- Closes the top of an air-operated glue valve, backs its spring and holds the screw that sets the needle's lift.
- Datum: the valve body's top face, on the needle's axis.
- Body: 31 wide, 28 deep, 16 mm cylinder, M3 threads at ±11 across and ±10 fore and aft. A heated block covers its rear.
- Piston: when shut, its top is 5 below the datum, and its 6 mm stem ends 2 above. It lifts 0.4.
- Spring: 9 outside, 17 long when fitted on the piston, 35 N.
- Lift screw: M5 x 20, hexagon head, with a lock nut; its tip stands 2.4 above the datum.
- Air at up to 7 bar under the piston pushes up with 136 N. The space above must breathe.
- A ring overhead leaves 31 mm.
- One a valve, 300 a year; hot surroundings.

Spring seat and stop screw share one axis, so a single stepped bore serves both. A 9.5 mm pocket goes 12 up from the datum and gives the spring its 17 mm. Above it, 6 mm of M5 thread holds the lift screw.

The pocket needs height only in the middle. The cap is therefore a 5 mm flange with the body's outline and a 14 mm boss that rises to 18. With its tip at 2.4, the lift screw's head ends about 26 above the datum, so a spanner still fits under the ring.

Spring and stop together pass 136 N to four M3 screws, 34 N each.

A 1.5 mm breather runs from the right side into the pocket. At the rear it would be closed by the heated block.

Aluminium 6061 is milled from bar, with the boss in a second set-up, and left bare.

The part in FreeCAD (millimetres):

```python
"""Air cap. The datum, the valve body's top face, lies at z = 54."""

import FreeCAD as App
import Part
from FreeCAD import Vector

CLEAR = {3: 3.4, 4: 4.5, 5: 5.5, 6: 6.6, 8: 9.0}
UP = Vector(0, 0, 1)
DOWN = Vector(0, 0, -1)
RIGHT = Vector(1, 0, 0)


def grid(xs, ys, zs):
    return [(x, y, z) for x in xs for y in ys for z in zs]


def both(size, middle=0):
    return middle - size, middle + size


def level(points, x=None, y=None, z=None):
    """The same pattern on another face."""
    return [tuple(old if new is None else new for old, new in zip(p, (x, y, z))) for p in points]


VALVE_HALF = 15.5
VALVE_DEEP = 14
VALVE_H = 54
VALVE_SCREWS = grid(both(11), both(10), [0])
PISTON_Z = (41, 49)
AIR_CAP_T, BOSS_D, BOSS_TOP, SPRING_TOP = 5, 14, 72, 66
SPRING = dict(wire=1.2, outer=9, active_coils=6, free_length=22.5, fitted_length=SPRING_TOP - PISTON_Z[1])


def slab(xs, ys, zs):
    return Part.makeBox(xs[1] - xs[0], ys[1] - ys[0], zs[1] - zs[0], Vector(xs[0], ys[0], zs[0]))


def boss(shape, way, points, d, height):
    return shape.multiFuse([Part.makeCylinder(d / 2, height, Vector(*p), way) for p in points]).removeSplitter()


def drill(shape, way, points, d, depth):
    """Holes into the face that looks along the way."""
    return shape.cut([Part.makeCylinder(d / 2, depth, Vector(*p), way * -1) for p in points])


top = VALVE_H + AIR_CAP_T
cap = slab(both(VALVE_HALF), both(VALVE_DEEP), (VALVE_H, top))
cap = boss(cap, UP, [(0, 0, top)], BOSS_D, BOSS_TOP - top)
cap = drill(cap, DOWN, [(0, 0, VALVE_H)], SPRING["outer"] + 0.5, SPRING_TOP - VALVE_H)
cap = drill(cap, UP, [(0, 0, BOSS_TOP)], 5, BOSS_TOP - SPRING_TOP)
cap = drill(cap, UP, level(VALVE_SCREWS, z=top), CLEAR[3], AIR_CAP_T)
cap = drill(cap, RIGHT, [(VALVE_HALF, 0, VALVE_H + AIR_CAP_T / 2)], 1.5, VALVE_HALF)       # breather, clear of the valve block

result = cap
Part.show(result)
```
